This cover closes the left side of a small robot arm's shoulder and keeps fingers and dust away from a running belt drive. It seats on a flat machined rim with two lobes. Taking the rear lobe's centre as datum, with forward and up positive, that lobe has a radius of 50 mm; the front one has 58 mm and is centred at (90, 72), and the waist between them is 89 mm wide. The rim has M4 tapped holes at (-31, 31.5), (23, -36.5), (121, 33) and (58.5, 111.5). Behind it turn a pulley of 22 mm radius at (1, 6) and a belt of 33 mm radius round (90, 72), which stand up to 9.1 mm proud of the rim. A press column leaves 25 mm beyond the rim. The cover sees knocks and hands, indoors at 5 to 40 °C. 1,500 are needed a year.

The belt drive sets the depth. It stands 9.1 mm proud, so I make the inside 11.5 mm deep for 2.4 mm of clearance, and a 2.5 mm face brings the cover to 14 mm, well inside the 25 allowed.

A hollow shell with a curved outline, 1,500 times a year, suits injection moulding, and ABS takes knocks. The outline equals the rim's at the seam and then leans in, by 8.2 mm at the face. That bevel sheds knocks and lets the shell leave a plain two-plate mould.

The four screws sit close to the edge, so each gets a pocket that runs out through the bevelled side. No slide is needed, and a driver goes straight in. The screw heads bear on 3 mm of plastic near the rim, so tightening presses the cover onto its seat instead of bending its face. Inside corners are rounded by 1.25 mm, half the wall.

The model, in CadQuery:

```python
"""Shoulder cover left.

z = 0 lies on the rim, z points out of the arm and x forward. The outline is drawn with y up and the rear lobe's centre at (10, 248).
It is mirrored at the end, so in the result y points down and that centre lies at (10, -248).
"""

import math
import cadquery as cq

J2_X = 100
J2_Z = 320
CLEAR = {2.5: 2.9, 3: 3.4, 4: 4.5, 5: 5.5, 6: 6.6, 8: 9}


def polar(r, angle, at=(0, 0)):
    return at[0] + r * math.cos(math.radians(angle)), at[1] + r * math.sin(math.radians(angle))


def swung(points, angle=0, at=(0, 0)):
    c, s = polar(1, angle)
    return [(at[0] + u * c - v * s, at[1] + u * s + v * c, *more) for u, v, *more in points]


COVER_DEPTH = 14
BARREL_R, HEEL, HEEL_R = 58, (10, 248), 50
CHEEK_ANGLE = math.degrees(math.atan2(J2_Z - HEEL[1], J2_X - HEEL[0]))
SHOULDER_CHEEK = [(*HEEL, HEEL_R), *swung([(26, -2, 50), (63, -84.5, -40)], CHEEK_ANGLE, HEEL), (J2_X, J2_Z, BARREL_R),
                  *swung([(63, 84.5, -40), (26, 2, 50)], CHEEK_ANGLE, HEEL)]
SHOULDER_COVER_SCREWS = [(-21, 279.5, 135), (33, 211.5, 303), (131, 281, 308), (68.5, 359.5, 129)]  # x, y, way out in degrees, before the mirroring


def wrap(circles, inset=0):
    """The outline around circles (x, y, r), taken anticlockwise, and the tangents between them; r < 0 is a hollow, r = 0 a corner."""
    rings = [(x, y, r - inset) for x, y, r in circles]
    pairs = list(zip(rings, rings[1:] + rings[:1]))
    ways = [math.degrees(math.atan2(b[1] - a[1], b[0] - a[0]) - math.acos((a[2] - b[2]) / math.dist(a[:2], b[:2])))
            for a, b in pairs]
    edges = []
    for k, (a, b) in enumerate(pairs):
        if a[2]:
            sweep = (ways[k] - ways[k - 1]) % math.copysign(360, a[2])
            edges.append(cq.Edge.makeThreePointArc(*(cq.Vector(*polar(a[2], ways[k - 1] + sweep * t, a)) for t in (0, 0.5, 1))))
        edges.append(cq.Edge.makeLine(cq.Vector(*polar(a[2], ways[k], a)), cq.Vector(*polar(b[2], ways[k], b))))
    return cq.Wire.assembleEdges(edges)


def ear(x, y, way, r, reach=20):
    """A round-ended tongue from (x, y) outward: a screw's boss in a rim, or its pocket in a cover."""
    return wrap([(x, y, r), *swung([(reach, -r, 0), (reach, r, 0)], way, (x, y))])


def taper(*levels):
    """Lofts straight from each (height, outline) to the next."""
    wires = [outline.moved(cq.Location(cq.Vector(0, 0, z))) for z, outline in levels]
    return cq.Workplane(obj=cq.Solid.makeLoft(wires, ruled=True))


COVER_WALL = 2.5
COVER_SEAT = 3
COVER_R = COVER_WALL / 2


def blunted(room, radius):
    """A cover's room with its ridges rounded, but for those of its open side: they are the moulding's inside corners."""
    body = room.val()

    def is_ridge(edge):
        middle = edge.positionAt(0.5)
        a, b = [face.normalAt(middle) for face in edge.ancestors(body, "Face").Faces()]
        return a.getAngle(b) > math.radians(20)

    return room.edges("not <Z").filter(is_ridge).fillet(radius)


def side_cover(cheek, screws):
    """A cheek's cover: a bevelled rim that rounds into a flat face."""
    outside = taper(*[(z, wrap(cheek, inset)) for z, inset in ((0, 0), (1.5, 0.1), (12.4, 5.2), (13.6, 6.5), (COVER_DEPTH, 8.2))])
    room = taper((0, wrap(cheek, 2.2)), (COVER_DEPTH - COVER_WALL, wrap(cheek, 7.5)))

    # screw pockets and the walls around them
    top = COVER_DEPTH + 1
    for x, y, way in screws:
        recess = taper((COVER_SEAT, ear(x, y, way, 6)), (top, ear(x, y, way, 6 + 0.12 * (top - COVER_SEAT))))
        outside = outside.cut(recess.faces("<Z").edges().fillet(COVER_R))
        room = room.cut(taper((-1, ear(x, y, way, 7.8)), (COVER_DEPTH, ear(x, y, way, 7.8 + 0.12 * (COVER_DEPTH + 1)))))

    holes = (
        cq.Workplane("XY", origin=(0, 0, -1))
        .pushPoints([(x, y) for x, y, _ in screws])
        .circle(CLEAR[4] / 2)
        .extrude(COVER_SEAT + 2)
    )
    return outside.cut(holes).cut(blunted(room, COVER_R))


result = side_cover(SHOULDER_CHEEK, SHOULDER_COVER_SCREWS).mirror("XZ")
```
